An encoder is driven from a motor's shaft through a sliding cross coupling, and both shafts carry the same hub, 20,000 a year. Each shaft ends in a 5.98 mm stub, 2.6 mm long, with two flats 4.38 mm apart and an M2.5 thread in its end; on the encoder's side the hub must seat on a bearing's inner ring 7.9 mm across, inside a 10.5 mm hole 1 mm deep. The seats are 18.7 mm apart. Between the hubs floats a plastic slide, 14 mm across and 7.5 mm long, with sprung jaws 3.0 mm apart and 3 mm deep and a centring rib 5.6 mm long and 1.5 high between them. The torque is tiny, but there may be no backlash up to 3,500 rpm, and a fitter must be able to tell the two half-turn positions apart.

Backlash can arise at the shaft and at the slide. At the shaft, a fork 4.5 mm wide goes over the flats with 0.12 mm of play, and a sunk M2.5 screw centres the hub and clamps it on its seat. The fork is 2.9 mm deep for a 2.6 mm stub, so it always bottoms on the seat. At the slide, the tongue is 3.05 mm wide and springs the jaws apart by 0.05 mm.

The body is 5.3 mm long to the root of the tongue. Two of these and the slide leave 0.3 mm free at each end. A neck 7.6 mm across and 1.5 mm long touches only the inner ring and keeps the wider body clear of the hole's rim.

A 6.1 mm hole for the screw head splits the tongue, and the slide's rib centres itself in that gap. Chamfers of 0.6 mm lead into the jaws. A small dot on one half marks the position. It is turned from 6061 bar, with tongue and fork milled.

The model, in build123d:

```python
"""Coupling hub."""

from math import acos, sin, tan
from build123d import *

CLEAR = {2: 2.4, 2.5: 2.9, 3: 3.4, 4: 4.5, 6: 6.6, 8: 9}  # ISO 273 medium
SINK_D = {2.5: 5.7, 3: 6.8}  # for ISO 10642
STUB_L = 2.6
FORK_W = 4.5
HEAD_WAY = 6.1
OLDHAM_D = 14
OLDHAM_NECK_D = 7.6
OLDHAM_NECK = 1.5
OLDHAM_L = 5.3
TONGUE_W, TONGUE_H, TONGUE_LEAD, MARK = 3, 3, 0.6, (1, 0.3)
PRELOAD = 0.05  # the tongues spring the jaws of the slide so far apart, of which heat takes 0.02: no backlash


def outline(points):
    """The face inside a list of corners, which are rounded where they have a radius."""
    edges, ends = [], []
    for before, (x, y, *r), after in zip([points[-1], *points], points, [*points[1:], points[0]]):
        corner = Vector(x, y)
        if r and r[0]:
            back, on = ((Vector(*p[:2]) - corner).normalized() for p in (before, after))
            half = acos(back.dot(on)) / 2
            start, end = (corner + way * (r[0] / tan(half)) for way in (back, on))
            edges.append(Edge.make_three_point_arc(start, corner + (back + on).normalized() * (r[0] / sin(half) - r[0]), end))
            ends.append((start, end))
        else:
            ends.append((corner, corner))
    edges += [Edge.make_line(a[1], b[0]) for a, b in zip(ends, [*ends[1:], ends[0]]) if (a[1] - b[0]).length > 1e-6]
    face = Face(Wire(edges))
    return face if face.normal_at().Z > 0 else -face


def rod(d, start, end, d_end=None):
    """A cylinder or cone on the z axis between two heights."""
    plane = Plane((0, 0, start), z_dir=(0, 0, end - start))
    return Solid.make_cone(d / 2, d_end / 2, abs(end - start), plane) if d_end else Solid.make_cylinder(d / 2, abs(end - start), plane)


def countersink(size, face, way=-1):
    """The cone that takes a sunk head."""
    return rod(SINK_D[size], face, face + way * (SINK_D[size] - 1) / 2, 1)


TONGUE_FLANK, FORK_DEPTH = (TONGUE_W + PRELOAD) / 2, STUB_L + 0.3
TONGUE_TOP, MARK_R = OLDHAM_L + TONGUE_H, (OLDHAM_D + HEAD_WAY) / 4

beside = [(TONGUE_FLANK, OLDHAM_L), (OLDHAM_D, OLDHAM_L), (OLDHAM_D, TONGUE_TOP), (TONGUE_FLANK - TONGUE_LEAD, TONGUE_TOP), (TONGUE_FLANK, TONGUE_TOP - TONGUE_LEAD)]
with BuildPart() as hub:
    add(rod(OLDHAM_NECK_D, 0, OLDHAM_NECK))
    add(rod(OLDHAM_D, OLDHAM_NECK, TONGUE_TOP))
    with BuildSketch(Plane.YZ):
        add([outline([(way * y, z) for y, z in beside]) for way in (-1, 1)])
    extrude(amount=OLDHAM_D, both=True, mode=Mode.SUBTRACT)
    Hole(CLEAR[2.5] / 2)
    Box(FORK_W, 2 * OLDHAM_D, 2 * FORK_DEPTH, mode=Mode.SUBTRACT)
    add([rod(HEAD_WAY, OLDHAM_L, TONGUE_TOP), countersink(2.5, OLDHAM_L)], mode=Mode.SUBTRACT)
    with Locations((-MARK_R, 0, TONGUE_TOP)):
        Hole(MARK[0] / 2, MARK[1])  # the encoder is fitted with the dot on its own hub up, and the key in the motor shaft's output end up too

result = hub.part
```
